A robot's touch screen stands on a slim hollow mast. This part is the mast's front and both sides, up to the head.

Heights from its lower edge, depths from its front face:
- Foot: it encloses an 8 mm sole, 147 x 43 mm, and fits inside a collar 151.4 mm wide, 44 mm high.
- Back: a 1.5 mm plate, 147 mm wide, closes it at 46 mm depth. The plate has a hatch of 108 x 260 mm centred at 473 mm.
- Hood: a panel over a camera starts at the front face at 559 mm and rises forward for 55 mm, 40 degrees from vertical. Its ends need closing.
- Head: its back leans back 28 degrees and crosses the front face at 595 mm; its underside is square to that. A 147 mm wide seat plate lies on the slope between the sides.
- A rearward shove of 250 N acts at 744 mm.
- People brush past it, so edges at the front must be rounded.

Folding front and sides from one 1.5 mm DC01 blank leaves no seam between them. Two bends with a 2 mm inside radius round the front edges to 3.5 mm outside.

The sides don't stop where the front does, at 559 mm. They run on as flat cheeks to 675 mm, and their top edge is cut to the 28 degree slope, so it sets the head's angle without a fixture for it. The cheeks also reach 35 mm forward and close the ends of the hood. A small relief where each bend ends lets the cheek stay flat; the hood's weld fills it.

The bends end at 559 mm, so the cheeks' outer edges along the hood would be square, with no radius at all, where people brush past. They get a 1 mm radius, ground after the hood is welded in. It leaves 0.5 mm of the sheet's edge flat beside the weld.

The weakest section is beside the lower end of the hatch, where little of the back remains. The shove's lever there is about 0.4 m, so 100 N m on roughly 3,600 mm³ gives under 30 MPa. Strength would allow thinner sheet. Dents and clean welding ask for 1.5 mm.

CAD program (FreeCAD, mm):

```python
"""Mast channel. Front and sides, which run on as the cheeks of the hood.

Drawn where it stands in the robot: z runs up from the floor and y rearward. The lower edge is at z = 382, the front face at y = -349.
"""

import FreeCAD as App
import Part
from FreeCAD import Vector
from math import cos, radians, sin, tan

SEAM = 0.8  # gap between the cheeks and the head's underside
DECK_Z = 375
DECK_T = 4
RAIL_Z = DECK_Z - DECK_T
MAST_HALF, MAST_YS, MAST_T, MAST_R = 75, (-349, -303), 1.5, 2
FOOT = (216, 72, 3)
MAST_PLATE_T = 8
FOOT_Z = RAIL_Z + MAST_PLATE_T
MAST_Z = FOOT_Z + FOOT[2]
HOOD_Z = 941
HOOD_TILT = 40
HOOD_L = 55
HOOD_R = 12
EDGE_R = 1  # on the cheeks' outer edges along the hood
HEAD_AT = (0, -354, 1064)
HEAD_LEAN = 28
HEAD = (196, 160, 45)
HEAD_V = 5
ON_HEAD = App.Placement(Vector(*HEAD_AT), App.Rotation(Vector(1, 0, 0), 90 - HEAD_LEAN))


def spot(place, x=0, y=0, z=0):
    """A point of a placed piece, in the robot's frame."""
    return [round(v, 3) for v in place.multVec(Vector(x, y, z))]


HOOD_TIP = (MAST_YS[0] - HOOD_L * sin(radians(HOOD_TILT)), HOOD_Z + HOOD_L * cos(radians(HOOD_TILT)))
NAPE = spot(ON_HEAD, 0, HEAD_V - HEAD[1] / 2 - SEAM, -HEAD[2])[1:]
CHIN_Z = NAPE[1] + (NAPE[0] - HOOD_TIP[0]) * tan(radians(HEAD_LEAN))
SHOULDER_Y = MAST_YS[1] - 2 * MAST_T - 0.5
MAST_TOP = NAPE[1] + (SHOULDER_Y - NAPE[0]) / tan(radians(HEAD_LEAN))

(front, rear), bend = MAST_YS, MAST_R + MAST_T
relief, toe = front + bend + MAST_T, (front - MAST_T * tan(radians(HOOD_TILT)), HOOD_Z + MAST_T)  # the weld closes the bend's relief


def block(inset, r):
    """A block as high as the mast, set in from its front and sides, with the front corners rounded."""
    box = Part.makeBox(2 * (MAST_HALF - inset), rear - front, HOOD_Z - MAST_Z, Vector(inset - MAST_HALF, front + inset, MAST_Z))
    corners = [e for e in box.Edges if e.BoundBox.ZLength > 1 and e.CenterOfMass.y < front + inset + 0.01]
    return box.makeFillet(r, corners)


mast = block(0, bend).cut(block(MAST_T, MAST_R))

outline = [(relief, HOOD_Z), (rear, HOOD_Z), (rear, MAST_TOP), (SHOULDER_Y, MAST_TOP), NAPE, (HOOD_TIP[0], CHIN_Z), HOOD_TIP, toe, (relief, toe[1])]
points = [Vector(-MAST_HALF, y, z) for y, z in outline]
cheek = Part.Face(Part.makePolygon(points + points[:1])).extrude(Vector(MAST_T, 0, 0))
tip = Vector(-MAST_HALF + MAST_T / 2, *HOOD_TIP)
cheek = cheek.makeFillet(HOOD_R + MAST_T, [e for e in cheek.Edges if e.CenterOfMass.distanceToPoint(tip) < 0.01])

channel = mast.multiFuse([cheek, cheek.translated(Vector(2 * MAST_HALF - MAST_T, 0, 0))]).removeSplitter()

# the steep outer edges ahead of the front face; those under the head stay square
along_hood = [
    e for e in channel.Edges
    if abs(e.CenterOfMass.x) > MAST_HALF - 0.01
    and e.CenterOfMass.y < front
    and abs(e.Vertexes[0].Z - e.Vertexes[-1].Z) > 0.7 * e.Length
]
result = channel.makeFillet(EDGE_R, along_hood)  # ground after the hood is welded in
Part.show(result)
```
